In a robot joint, this shaft carries the motor's rotor and drives the reducer at up to 3,030 rpm, while a 19 mm cable tube turns inside it without touching. Heights from the joint's output face: another part's collar ends at 8 mm; the reducer's 24 mm bore ends at 20; a seal lip for 25 mm runs between 35 and 39; bearings 25 × 37 × 7 start at 41 and 80.5; the rotor, bore 28, sits from 52 to 78; brake springs, star and friction washer for 25 mm fill 87.5 to 95, followed by a 1.5 mm thrust washer that must turn with the shaft and a 1.2 mm circlip; and an encoder ring for 25 mm must stop at 100.1. The springs push with 335 N, the brake slips at 2.7 N m, and 180 shafts are needed a year.

Torque is no problem. Even where the wall is thinnest, 1.9 mm at the two flats, 2.7 N m gives only 2 MPa of shear. What counts is true running and a surface that a seal lip won't wear, so the shaft is turned from 42CrMo4 and its seats are ground. Grinding alone doesn't save the seal's track: quenched and tempered, this steel has only about 30 HRC, and a lip that rubs at 4 m/s asks for 45 to 55. From 33 to 41 mm the shaft must therefore be induction-hardened to 55 HRC, about 0.8 mm deep, before it is ground.

The bore is 20 mm, 0.5 mm clear all round the cable tube. Outside, the steps rise from both ends toward the middle, so everything slides on: 24.04 mm for a press fit in the reducer, 25.008 mm for seal and bearings, and 27.94 mm under the rotor, which leaves a glue line. The ends of that middle step, at 48 and 80.5 mm, are the bearings' shoulders.

Two flats, 23.8 mm apart, drive the thrust washer, and a 1.3 mm groove takes the circlip against the springs. The shaft starts at 8.5 mm, just past the collar, and its end at 100.1 mm is the encoder ring's stop.

The part in CadQuery (millimetres):

```python
"""Large motor shaft."""

import cadquery as cq

PRESS = 0.02
BOND = 0.03
gear_z = (3, 20, 40)
shield = (82, 87)
race = (12.5, 14.4, 18.5, 7)
front = 41
tube_seat = 10
shaft = (10, 12, 14)
spring_h = 5
circlip = (11.95, 15, 1.2)
pillars = (16, 25)
STAR_T = 1.5
LINING_T = 1
THRUST_T = 1.5
SHAFT_FLAT = 0.6
AIR_GAP, CODE_T = 1.4, 1.5  # from the board to a code ring, 0.5 over its chip; the ring's thickness

board_z = shield[1] + pillars[0]
collar_z = 1 - gear_z[0] + tube_seat
rear_bearing_z = shield[0] - 1.5
star_z = rear_bearing_z + race[3] + spring_h
thrust_z = star_z + STAR_T + LINING_T

# DIN 471: the radius of its floor, and the heights of its flanks.
floor, z0, z1 = circlip[0], thrust_z + THRUST_T - 0.1, thrust_z + THRUST_T + circlip[2]

# The two flats that drive the thrust washer: their distance from the axis, and where they start.
flat, start = race[0] - SHAFT_FLAT, thrust_z - LINING_T / 2

bore = shaft[0]
cam = shaft[1] + PRESS
rotor = shaft[2] - BOND
seat = race[0] + 0.004  # k5, as the bearings ask
tip, end = collar_z + 0.5, board_z - AIR_GAP - CODE_T

profile = [
    (bore, tip + 0.3),
    (bore + 0.3, tip),
    (cam - 0.4, tip),
    (cam, tip + 0.4),
    (cam, gear_z[1]),
    (seat - 0.2, gear_z[1]),
    (seat, gear_z[1] + 0.2),
    (seat, front + race[3]),
    (rotor, front + race[3]),
    (rotor, rear_bearing_z),
    (seat, rear_bearing_z),
    (seat, end - 0.3),
    (seat - 0.3, end),
    (bore, end),
]

body = cq.Workplane("XZ").polyline(profile).close().revolve(360, (0, 0, 0), (0, 1, 0))

groove = cq.Workplane("XY").workplane(offset=z0).circle(race[1]).circle(floor).extrude(z1 - z0)

flats = (
    cq.Workplane("XY")
    .workplane(offset=start)
    .pushPoints([(0, flat + 2), (0, -flat - 2)])
    .rect(20, 4)
    .extrude(end - start)
)

result = body.cut(groove).cut(flats)
```
